A sliding fork that carries bags runs on round rods, and this block holds one of their ball bushings under the machine's beam. Taking the rod's axis as datum, the bushing is 40 mm in outside diameter and 58 mm long, with circlip grooves whose inner edges are 40.2 mm apart; the seat under the beam is 32 mm higher, 36 mm wide and centred 78 mm to the side, with two M8 threads 20 mm apart along the rod. The rod pulls down with 770 N for each bag, five million times, and 48 blocks are needed a year.

The load hangs 78 mm beside its screws, so the block is a short bracket. I mill it from 6061, which gives the bored seat and the mounting face in one solid piece.

The boss has 28 mm radius and leaves 8 mm round the bushing. The block is 40 mm thick and fits between the circlips with 0.2 mm to spare, so they hold the bushing without a shoulder.

A 20 mm foot carries the screws and reaches 16 mm beyond them. The block pries about that outer edge: 770 × 94 / 16 = 4.5 kN, shared by two M8 screws. Across their holes the foot sees 770 × 78 / 1,467 = 41 MPa. A sloping flank runs from the boss to the foot, with a 10 mm radius at the corner, to avoid a notch under repeated load.

The model, in FreeCAD:

```python
"""Guide block. Reaches in from a pad under the beam, and carries a ball bushing."""

import math
import FreeCAD as App
import Part
from FreeCAD import Vector


def polar(radius, angle):
    return radius * math.cos(math.radians(angle)), radius * math.sin(math.radians(angle))


FRONT = Vector(0, -1, 0)
BOTH = (-1, 1)
CLEARANCE = {4: 4.5, 5: 5.5, 6: 6.6, 8: 9, 10: 11, 12: 13.5}
EDGE = 0.5  # lead-in at both ends of the bore
SHAFT_Z = 565  # the middle of the beam, over the underside of the fork
FRAME_Y = 380
BEAM_W = 40
BEAM_H = 70
BEAM_Y = FRAME_Y - BEAM_W / 2
BEAM_BOTTOM = SHAFT_Z - BEAM_H / 2
PAD_T = 8
RUNNING_PLAY = 0.04
SLIDE_Y = 282
SLIDE_Z = 490
SLIDE_D = 25
BUSHING = (SLIDE_D + RUNNING_PLAY, 40, 58)
BLOCK_SCREW_X = 10
BLOCK_SCREW_Y = BEAM_Y - SLIDE_Y
BLOCK_T = 40
BLOCK_RISE = BEAM_BOTTOM - PAD_T - SLIDE_Z
BLOCK_EYE = 28
BLOCK_BASE = (-28, BLOCK_SCREW_Y + 16)
BLOCK_SOLE = 20
BLOCK_HEEL = (BLOCK_SCREW_Y - 15, BLOCK_RISE - BLOCK_SOLE)
BLOCK_FLANK = math.degrees(math.atan2(*BLOCK_HEEL[::-1]) + math.asin(BLOCK_EYE / math.hypot(*BLOCK_HEEL)))  # the slope from the boss up to the heel


def drill(piece, holes, d, depth):
    """Cuts a list of like drillings into the piece in hand."""
    return piece.cut([Part.makeCylinder(d / 2, depth, at, FRONT) for at in holes])


def edges_at(shape, *points):
    """The upright edges that stand on the given points of the outline."""
    return [e for e in shape.Edges
            if any(all(math.hypot(v.X - x, v.Y - y) < 1e-4 for v in e.Vertexes) for x, y in points)]


def guide_block_outline():
    z = -BLOCK_T / 2
    inner, outer = BLOCK_BASE
    tangent = Vector(*polar(BLOCK_EYE, BLOCK_FLANK - 90), z)
    middle = Vector(*polar(BLOCK_EYE, (BLOCK_FLANK - 90 - 180) / 2), z)
    start = Vector(inner, 0, z)
    line = Part.makePolygon([
        start,
        Vector(inner, BLOCK_RISE, z),
        Vector(outer, BLOCK_RISE, z),
        Vector(outer, BLOCK_HEEL[1], z),
        Vector(*BLOCK_HEEL, z),
        tangent,
    ])
    arc = Part.Arc(tangent, middle, start).toShape()
    return Part.Face(Part.Wire(line.Edges + [arc]))


outline = guide_block_outline()

block = outline.extrude(Vector(0, 0, BLOCK_T))
block = block.makeFillet(10, edges_at(block, BLOCK_HEEL, (BLOCK_BASE[0], BLOCK_RISE)))
block = block.cut(Part.makeCylinder(BUSHING[1] / 2, BLOCK_T, Vector(0, 0, -BLOCK_T / 2)))
block = block.makeChamfer(EDGE, [e for e in block.Edges if isinstance(e.Curve, Part.Circle) and len(e.Vertexes) == 1])
holes = [Vector(BLOCK_SCREW_Y, BLOCK_RISE, a * BLOCK_SCREW_X) for a in BOTH]
block = drill(block, holes, CLEARANCE[8], BLOCK_SOLE)

result = block
Part.show(result)
```
